This is the driven link of a gripper finger: it straddles a gearcase, turns with the drive shaft and carries the finger on a 6 mm pin 76 mm away. With the shaft's axis and the gearcase's mid-plane as zero, thrust washers face outward at ±17.6 mm and the case reaches 27 mm from the axis within the swing; the shaft's front end is 6 mm with one flat 2.48 mm from its axis, on the side towards the other finger, its rear end 11 mm with flats 8.16 mm apart, all turned 6° outward from the line of the pivots. The finger's tongue is 12.0 mm wide with its bushes, clips sit on the pin at ±12.05 mm, and the finger leaves 6.3 mm of radius round it; the link takes 5.7 N m at the shaft and 512 N at the pin, in coolant splash, and 300 are needed a year. A second link, also 9.5 mm wide and kneed alike, swings parallel to this one on a pivot 14.5 mm outward of the shaft and 5.5 mm below it; both swing from 48.5° outward of upright to 9.9° inward.

One forked piece replaces two plates and spacers, and keeps both arms in line. It is milled from 7075-T6 in three set-ups, broached for the shaft and anodised against coolant.

The fork is 46 mm wide outside and 35.4 mm inside, which leaves 0.1 mm at each washer. Its crotch lies 37.5 mm out, beyond the case's 27 mm. From about 30 mm out the link narrows to 24 mm, to fit between the pin's clips, with a 12.2 mm slot for the tongue.

Each arm is 5.3 × 9.5 mm. The full 5.7 N m bends the pair to 36 MPa, so strength is ample and the section serves stiffness.

The rear eye has a radius of 7.5 mm round the 11 mm hole; the front eye needs only 6 mm. At the inward end of the swing the rear eye clears the second link by 1.8 mm. The finger eye, at 5.6 mm, clears the finger by 0.7 mm. The link has a 3.7 mm outward knee at mid-length.

The part in CadQuery (millimetres):

```python
"""Right inner link."""

from math import cos, radians, tan
import cadquery as cq

LEAD_IN = 0.4  # chamfer at the pin's bores and the shaft's rear hole
LINK_L, LINK_W = 76, 9.5
KNEE_ANGLE, KNEE_R = 6, 60  # each leg's angle to the line of the pivots
BASE_EYE_R, TIP_EYE_R, NECK_R = 6, 5.6, 4.5
DRIVE_EYE_R = 7.5  # rear eye of the inner link
FORK_W, FORK_GAP, CROTCH, CROTCH_R = 46, 35.4, 37.5, 10
FORK_LEAD_FROM, FORK_LEAD_ANGLE = 4, 15  # lead-in at the tip of each arm
TIP_W, RAMP_FROM, RAMP_TO, RAMP_R = 24, 33, 57, 15
SLOT_W, SLOT_DEPTH, SLOT_R = 12.2, 12, 2.2
PIN_D = 6
DRIVE_FLAT = 2.5
DRIVE_HEAD_D, DRIVE_HEAD_AF = 11, 8.2  # the rear end


def link_outline(base_eye_r, height):
    """Seen along the pins: the base pivot at the origin, the finger pivot on +X."""
    knee, half = -LINK_L / 2 * tan(radians(KNEE_ANGLE)), LINK_W / 2 / cos(radians(KNEE_ANGLE))
    legs = (
        cq.Workplane("XY")
        .polyline([(0, -half), (LINK_L / 2, knee - half), (LINK_L, -half), (LINK_L, half), (LINK_L / 2, knee + half), (0, half)])
        .close()
        .extrude(height)
        .edges("|Z")
        .filter(lambda e: abs(e.Center().x - LINK_L / 2) < 0.01)
        .fillet(KNEE_R)
    )
    base_eye = cq.Workplane("XY").circle(base_eye_r).extrude(height)
    tip_eye = cq.Workplane(cq.Plane((LINK_L, 0, 0), (-1, 0, 0), (0, 0, 1))).circle(TIP_EYE_R).extrude(height)
    return (
        legs.union(base_eye)
        .union(tip_eye)
        .edges("|Z")
        .filter(lambda e: 0 < min(e.Center().x, LINK_L - e.Center().x) < base_eye_r)
        .fillet(NECK_R)
    )


def across(*half):
    """A symmetric profile seen across the pins, from its +Z half."""
    points = [*half, *[(x, -z) for x, z in half[::-1]]]
    return cq.Workplane("XZ").polyline(points).close().extrude(FORK_W, both=True)


def fork_outline():
    """Seen across the pins: wide over the gearcase, narrow and slotted at the finger."""
    start, end = -DRIVE_EYE_R - 1, LINK_L + TIP_EYE_R + 1
    flare = BASE_EYE_R * tan(radians(FORK_LEAD_ANGLE))
    outer = (
        across((end, TIP_W / 2), (RAMP_TO, TIP_W / 2), (RAMP_FROM, FORK_W / 2), (start, FORK_W / 2))
        .edges("|Y")
        .filter(lambda e: 0 < e.Center().x < LINK_L)
        .fillet(RAMP_R)
    )
    gap = (
        across(
            (CROTCH, FORK_GAP / 2),
            (-FORK_LEAD_FROM, FORK_GAP / 2),
            (-FORK_LEAD_FROM - BASE_EYE_R, FORK_GAP / 2 + flare),
        )
        .edges("|Y and >X")
        .fillet(CROTCH_R)
    )
    slot = (
        across(
            (LINK_L + FORK_LEAD_FROM + BASE_EYE_R, SLOT_W / 2 + flare),
            (LINK_L + FORK_LEAD_FROM, SLOT_W / 2),
            (LINK_L - SLOT_DEPTH, SLOT_W / 2),
        )
        .edges("|Y and <X")
        .fillet(SLOT_R)
    )
    return outer.cut(gap).cut(slot)


def flatted_hole(d, low, high, angle, depth):
    """A round hole with a flat at each of two distances from its axis."""
    flats = cq.Workplane("XY").center((high - low) / 2, 0).rect(low + high, 2 * d).extrude(depth)
    return (
        cq.Workplane("XY")
        .circle(d / 2)
        .extrude(depth)
        .intersect(flats)
        .rotate((0, 0, 0), (0, 0, 1), 90 + angle)
    )


def fork():
    """A link without its base holes; +Z is the front."""
    bore = cq.Workplane("XY").center(LINK_L, 0).circle(PIN_D / 2).extrude(TIP_W / 2, both=True)
    return (
        link_outline(BASE_EYE_R, FORK_W)
        .union(link_outline(DRIVE_EYE_R, -FORK_W))
        .intersect(fork_outline())
        .cut(bore)
        .edges("%CIRCLE")
        .filter(lambda e: abs(e.radius() - PIN_D / 2) < 0.01 and abs(abs(e.Center().z) - TIP_W / 2) < 0.01)
        .chamfer(LEAD_IN)
    )


def make_right_inner_link():
    drive_front_hole = flatted_hole(PIN_D, PIN_D, DRIVE_FLAT, -KNEE_ANGLE, FORK_W)
    drive_rear_hole = flatted_hole(DRIVE_HEAD_D, DRIVE_HEAD_AF / 2, DRIVE_HEAD_AF / 2, -KNEE_ANGLE, -FORK_W)
    link = fork().cut(drive_front_hole).cut(drive_rear_hole)
    rim = link.faces("<Z").val().innerWires()[0].Edges()
    return link.newObject(rim).chamfer(LEAD_IN)


result = make_right_inner_link()
```
